At 10,200 rpm, anticlockwise seen from above, this fan wheel must give a robot vacuum cleaner at least 550 Pa of suction from a motor that delivers 10 mN m at most. With the scroll's floor as zero, the motor's 3 mm shaft hangs down to 1.3 mm and is knurled to 3.05 from 2.2 to 7.1; the roof is at 10.5, and two screw heads hang from it to 8.4 within 11 mm of the axis. The nearest scroll wall is 39 from the axis, air enters from above between radius 14 and 19, and a flat ring, 66 outside, 38 inside and 1.2 thick, is welded on with its underside at 8.6; its seven 1.2 mm holes lie 23.9 from the axis. Fine dust gets past the filter. The line takes 60,000 a year.

The blade tips, at 33 mm, run at 35 m/s, and ρu² is 1,490 Pa. The target is 0.37 of that. Backward-curved blades should reach it with a modest torque, though this has to be measured. Seven of them run from radius 18 to 32 mm and sweep back by 80 degrees. Starting that far out, they also clear the screw heads.

ABS is light and welds to the ring. The spinning rim sees about ρu² = 1,050 x 35.9² = 1.4 MPa, so strength isn't the issue; balance is. The mould is therefore fed evenly round the core at the hub. That alone won't do: the ring has 0.1 mm of play on its pins, and 2.9 g off centre by that much is 0.29 g mm, where grade G6.3, usual for fans, allows this 10 g wheel 0.06. So each wheel is balanced to that after welding, in two planes, by paring the edges of ring and disc between the blades. The ring's 0.29 g mm takes a flat 14 mm long and 0.75 mm deep off its own edge; taken off the disc, 7.6 mm lower, it would leave the wheel rocking. The cuts differ from wheel to wheel, so the model shows the disc's rim whole.

The back disc is 1.2 mm thick and turns 1 mm above the floor. The blades taper from 1.4 mm at the foot so that they draw, stand on 0.6 mm fillets, and each ends in a small pin that locates the ring for welding. A tapered moulded bore would let the wheel wobble, so the seat is reamed to 2.97 mm for a press fit on the knurl.

The part in FreeCAD (millimetres):

```python
"""Impeller."""

import math
import FreeCAD as App
import Part
from FreeCAD import Vector

WALL = 2
RIB = 1.2
DRAFT = 1
INSIDE_R = WALL / 2
RIB_R = 0.6
IMPELLER_R, EYE_R, BLADES, BLADE_WRAP, IMPELLER_Z = 33, 19, 7, 80, (11, 12.2, 18.6, 19.8)
FAN_SHAFT_D = 3
UP = Vector(0, 0, 1)
DOWN = Vector(0, 0, -1)


def lean(height, draft=DRAFT):
    return abs(height) * math.tan(math.radians(draft))


def polar(r, angle):
    return Vector(r * math.cos(math.radians(angle)), r * math.sin(math.radians(angle)), 0)


def peg(d, root, tip, draft=DRAFT, centre=Vector(0, 0, 0)):
    """A round boss or cored hole, d across at its tip and wider by the draft at its root."""
    height = abs(tip - root)
    return Part.makeCone(d / 2 + lean(height, draft), d / 2, height,
                         centre + Vector(0, 0, root), UP if tip > root else DOWN)


def lead_in(d, z, way, size=0.4):
    """The chamfer at the mouth of a hole that runs from z in the given way."""
    return peg(d - 0.2, z - way * 0.1, z + way * (size + 0.1), 45)


def spun(*points):
    """A solid of revolution about z through (radius, height) points; a third size rounds that corner."""
    section = [Vector(point[0], 0, point[1]) for point in points]
    face = Part.Face(Part.makePolygon(section + section[:1]))
    body = face.revolve(Vector(0, 0, 0), UP, 360)
    for r, z, corner in (point for point in points if len(point) > 2):
        edges = [e for e in body.Edges
                 if isinstance(e.Curve, Part.Circle)
                 and abs(e.Curve.Radius - r) < 0.001
                 and abs(e.Curve.Center.z - z) < 0.001]
        body = body.makeFillet(corner, edges)
    return body


def half_section(width, root, foot, tip, r, origin, side):
    """Half the section of a drafted blade, width across at root, as it stands on the level foot with a fillet of r."""
    def at(u, z):
        return origin + side * u + Vector(0, 0, z)

    def half_width(z):
        return width / 2 - (z - root) * math.tan(math.radians(DRAFT))

    u = half_width(foot + r) + r / math.cos(math.radians(DRAFT))

    def on_fillet(angle):
        return at(u + r * math.cos(math.radians(angle)), foot + r + r * math.sin(math.radians(angle)))

    floor_end, wall_start = at(u, foot), on_fillet(180 + DRAFT)
    fillet = Part.Arc(floor_end, on_fillet(225 + DRAFT / 2), wall_start).toShape()
    start = at(0, foot)
    lines = [
        Part.makeLine(start, floor_end),
        fillet,
        Part.makeLine(wall_start, at(half_width(tip), tip)),
        Part.makeLine(at(half_width(tip), tip), at(0, tip)),
        Part.makeLine(at(0, tip), start),
    ]
    return Part.Face(Part.Wire(lines))


IMPELLER_BORE = FAN_SHAFT_D - 0.03


def make_impeller():
    """Backward-curved blades for turning anticlockwise, seen from above. The scroll's floor is at z = 10."""
    z0, z1, z2, _ = IMPELLER_Z
    inner, outer = EYE_R - 1, IMPELLER_R - 0.8
    wheel = spun((0, z0), (IMPELLER_R + RIB_R, z0), (IMPELLER_R + RIB_R, z1), (6, z1, 2),
                 (3.5, z1 + 1.5, INSIDE_R), (3.4, z2 - 1), (0, z2 - 1))

    start = polar(inner, 0)
    middle = polar(math.sqrt(inner * outer) - 0.2, -BLADE_WRAP / 2)
    end = polar(outer, -BLADE_WRAP)
    centre = Part.Arc(start, middle, end).toShape().Curve.Center
    start_side = (start - centre).normalize()
    end_side = (end - centre).normalize()
    sweep = math.degrees(start_side.getAngle(end_side))

    def section(origin, side):
        return half_section(RIB + 0.2, z1 - 0.5, z1, z2, RIB_R, origin, side)

    # two flanks along the arc and a round end at each tip
    outside = section(start, start_side).revolve(centre, DOWN, sweep)
    inside = section(start, start_side * -1).revolve(centre, DOWN, sweep)
    start_cap = section(start, start_side).revolve(start, UP, 180)
    end_cap = section(end, end_side).revolve(end, DOWN, 180)
    blade = outside.multiFuse([inside, start_cap, end_cap]).removeSplitter()
    blade = blade.fuse(peg(0.9, z2 - 0.1, z2 + 0.9, 3, middle))  # pins for the shroud

    blades = [blade.rotated(Vector(0, 0, 0), UP, i * 360 / BLADES) for i in range(BLADES)]
    impeller = wheel.multiFuse(blades).removeSplitter()
    impeller = impeller.cut(lead_in(IMPELLER_BORE, z2 - 1, -1))
    impeller = impeller.cut(Part.makeCylinder(IMPELLER_BORE / 2, z2 - z0 + 1, Vector(0, 0, z0 - 1)))
    # The rim is drawn whole; balancing pares each welded wheel where it is heavy
    return max(impeller.Solids, key=lambda solid: solid.Volume)


result = make_impeller()
Part.show(result)
```
